One end of a marking head's aluminium housing needs a closing plate that also takes the heat of two mirror drivers, 8 W each. The head is sealed against dust, so there can be no air openings, and the room is at up to 35 °C.

Use the housing's underside, on its centre line, as datum. The housing is 112 mm wide, 93 mm high and 404 mm long, with R9 corners above and R3 below. It has M4 threads at 50.5 mm each side of the centre line, 6.5 and 86.5 mm up.

The drivers bolt to the inside face. Each has a flat metal base 44 x 52 mm and 3 mm thick, with M3 screws 28 mm off the centre line, 28 and 72 mm up. Nothing stands in front of the plate. Yearly need: 400.

With no air openings, 16 W must leave through metal. I mill the plate from 6061-T6, 12 mm thick at most, and anodise it black to help it radiate.

The edge is 3 mm thick and follows the housing's outline. In the middle a pad, 100 x 60 mm, adds 4 mm of solid metal behind the drivers, which spreads their heat and gives their M3 threads 7 mm of length. On the pad stand 13 ribs, 4 mm wide and 5 mm high with 4 mm gaps. Their sides add 12 x 2 x 5 x 60 = 7,200 mm² to a face of about 10,400 mm².

That alone isn't enough: at 10 W/m²K the plate would run about 90 K above the room. So the plate lies flat on the housing's end, with no gasket between, and the housing's 0.16 m² of wall carries most of the heat away. The pad stops short of the four M4 screw heads. Running temperature is to be tested.

The part in FreeCAD (millimetres):

```python
"""Front plate, lying on its inside face: x runs across the housing, y up from its underside, z outward."""

import FreeCAD as App
import Part
from FreeCAD import Vector

CLEAR = {3: 3.4, 4: 4.5, 5: 5.5, 6: 6.6}


def grid(dx, dy, x=0, y=0):
    """Four points, dx by dy apart about x, y."""
    return [(x + i * dx / 2, y + j * dy / 2) for i, j in ((-1, -1), (1, -1), (1, 1), (-1, 1))]


SHEET = 3
HEAD_W = 112
HEAD_H = 93
HEAD_TOP_R = 9
HEAD_LOW_R = 3
HEAD_PORTS = grid(101, 80, 0, HEAD_H / 2)
PAD = (100, 60)
PAD_Z = 46
PAD_T, RIB_H, RIB_GAP, RIB_COUNT = 4, 5, 4, 12  # ribs that cool the drivers
DRIVER_YS = (-28, 28)
DRIVER_Z = 50
DRIVER_PITCH = 44
DRIVER_SCREWS = [(y, DRIVER_Z + side * DRIVER_PITCH / 2) for y in DRIVER_YS for side in (-1, 1)]


def holes(d, depth, points):
    return [Part.makeCylinder(d / 2, depth, Vector(x, y, 0)) for x, y in points]


def upright_edges(shape):
    return [e for e in shape.Edges if abs(e.tangentAt(e.FirstParameter).z) > 0.99]


head = Part.makeBox(HEAD_W, HEAD_H, SHEET, Vector(-HEAD_W / 2, 0, 0))
head = head.makeFillet(HEAD_TOP_R, [e for e in upright_edges(head) if e.CenterOfMass.y > HEAD_H / 2])
head = head.makeFillet(HEAD_LOW_R, [e for e in upright_edges(head) if e.CenterOfMass.y < HEAD_LOW_R])

pad = Part.makeBox(*PAD, SHEET + PAD_T + RIB_H, Vector(-PAD[0] / 2, PAD_Z - PAD[1] / 2, 0))
pad = pad.makeFillet(2, upright_edges(pad))

gaps = [
    Part.makeBox(
        RIB_GAP,
        PAD[1],
        RIB_H,
        Vector((2 * i - RIB_COUNT + 0.5) * RIB_GAP, PAD_Z - PAD[1] / 2, SHEET + PAD_T),
    )
    for i in range(RIB_COUNT)
]

plate = (
    head.fuse(pad)
    .cut(gaps)
    .cut(holes(CLEAR[4], SHEET, HEAD_PORTS))
    .cut(holes(3, SHEET + PAD_T, DRIVER_SCREWS))
    .removeSplitter()
)

result = plate
Part.show(result)
```
